Two 42 mm stepper motors drive the pan and tilt worms of a camera head, and they should go on and off the head's frame as one unit. Looking from behind, with the crossing of the pan and tilt axes as datum, the worm axes lie 26 mm below it, at 26 mm left and 29 mm right; the frame's rear face offers M4 threads at (-35, -52.5), (35, -52.5) and (1.5, -14), and reaches from 4 to 58 mm below the datum. Only a strip along its foot, up to 47 mm below the datum, and a 10 mm wide upright rib in line with the upper thread bear; the pockets on both sides of the rib are open to the rear and hold the shafts' couplings. Each motor weighs 0.3 kg, gives up to 0.4 N m, and has a 22 mm spigot 2 mm high and M3 threads 4.5 mm deep on a 31 mm square; 100 heads are built a year in a closed housing whose inside walls stand 57 mm to either side.

Holding two small motors square needs only a flat plate, so I laser cut it from 3 mm 5052 and anodise it. The 2 mm spigots then end inside its thickness, and an M3 x 6 screw reaches 3 mm into the motor without bottoming.

The motors are screwed on from the frame's side before the plate is fitted, and the screws' heads then stand in the frame's pockets. Its own three screws must be reachable with the motors in place. Two lie below the motors, whose lower edges are at -47, and the third lies in the 13 mm gap between them.

The plate is 99 x 54 mm: 1 mm past the motors at each side, and as high as the frame's face. The spigot holes are 22.3 mm, so they place each motor to 0.15 mm on the plate. The plate's own 4.5 mm holes let it shift by another 0.25 mm on its M4 screws, so a shaft can lie about 0.4 mm off its worm. The flexible coupling on each shaft must be rated for at least that offset; an Oldham coupling suits.

CAD program (build123d, mm):

```python
"""Motor plate. Both steppers are screwed to it by their flanges before it goes on the head's frame.

Seen from behind, x points right and y up from the crossing of the pan and tilt axes; z points to the rear, from the frame's face at 0 to the motors' flanges at 3.
"""

from build123d import *

SIDES = (-1, 1)  # left, right
UP = (0, 0, 1)  # UP, AFT and RIGHT are named for the whole head's axes; on the plate they are just z, x and y
AFT = (1, 0, 0)
RIGHT = (0, 1, 0)
CLEAR = {3: 3.4, 4: 4.5, 5: 5.5, 6: 6.6, 8: 9}  # clearance holes
HEAVY_T = 3
MODULE = 0.8
TEETH = 50
WORM_D = 12
CENTRES = (MODULE * TEETH + WORM_D) / 2
TILT_WHEEL_Y = 29
YOKE_Z = -58
YOKE_TOP = -4
STEPPER = 42
STEPPER_HOLES = 31
STEPPER_PILOT = 22
WORM_Y = (-CENTRES, TILT_WHEEL_Y)
CHEEK_JOINT_Z = -52.5


def at(point, way=UP, across=None):
    """A place whose z axis points along way."""
    across = across or (AFT if abs(Vector(way).normalized().X) < 0.9 else RIGHT)
    way = Vector(way).normalized()
    return Location(Plane(point, x_dir=Vector(across) - way * way.dot(Vector(across)), z_dir=way))


def grid(length, width, x=0, y=0):
    return [(x + i * length / 2, y + j * width / 2) for i in SIDES for j in SIDES]


def section(*corners, rounds=()):
    """Half the section of a round piece, as (radius, height); rounds: (radius, height, fillet)."""
    with BuildSketch(Plane.XZ) as sketch:
        with BuildLine():
            Polyline(*corners, close=True)
        make_face()
        for r, z, size in rounds:
            fillet(sketch.vertices().sort_by_distance((r, z, 0))[0], size)
    return sketch.sketch


def rounded(z, length, width, radius, x=0, y=0):
    with BuildSketch(Plane.XY.offset(z)) as sketch:
        with Locations((x, y)):
            RectangleRounded(length, width, radius) if radius else Rectangle(length, width)
    return sketch.sketch


def bore(places, diameter, depth, sink=0, point=False):
    """The room that holes take: they run down from their places, with a 90 degree countersink of that diameter or a drill's point."""
    r = diameter / 2
    mouth = [(sink / 2, 0), (r, r - sink / 2)] if sink else [(r, 0)]
    hole = Solid.revolve(section((0, 0), *mouth, (r, -depth), (0, -depth - 0.36 * r * point)).face(), 360, Axis.Z)
    return [hole.moved(p if isinstance(p, Location) else Pos(*p)) for p in places]


def on(z, points, way=UP):
    return [at((x, y, z), way) for x, y in points]


CUT = Mode.SUBTRACT
STEPPER_SCREWS = [p for y in WORM_Y for p in grid(STEPPER_HOLES, STEPPER_HOLES, y, -CENTRES)]
RIB_MIDDLE = sum(WORM_Y) / 2
MOTOR_PLATE_SCREWS = [(-35, CHEEK_JOINT_Z), (35, CHEEK_JOINT_Z), (RIB_MIDDLE, -14)]

with BuildPart() as plate:
    extrude(rounded(0, WORM_Y[1] - WORM_Y[0] + STEPPER + 2, YOKE_TOP - YOKE_Z, 3, RIB_MIDDLE, (YOKE_TOP + YOKE_Z) / 2), HEAVY_T)
    for d, points in ((STEPPER_PILOT + 0.3, [(y, -CENTRES) for y in WORM_Y]), (CLEAR[3], STEPPER_SCREWS), (CLEAR[4], MOTOR_PLATE_SCREWS)):
        add(bore(on(HEAVY_T, points), d, HEAVY_T), mode=CUT)

result = plate.part
```
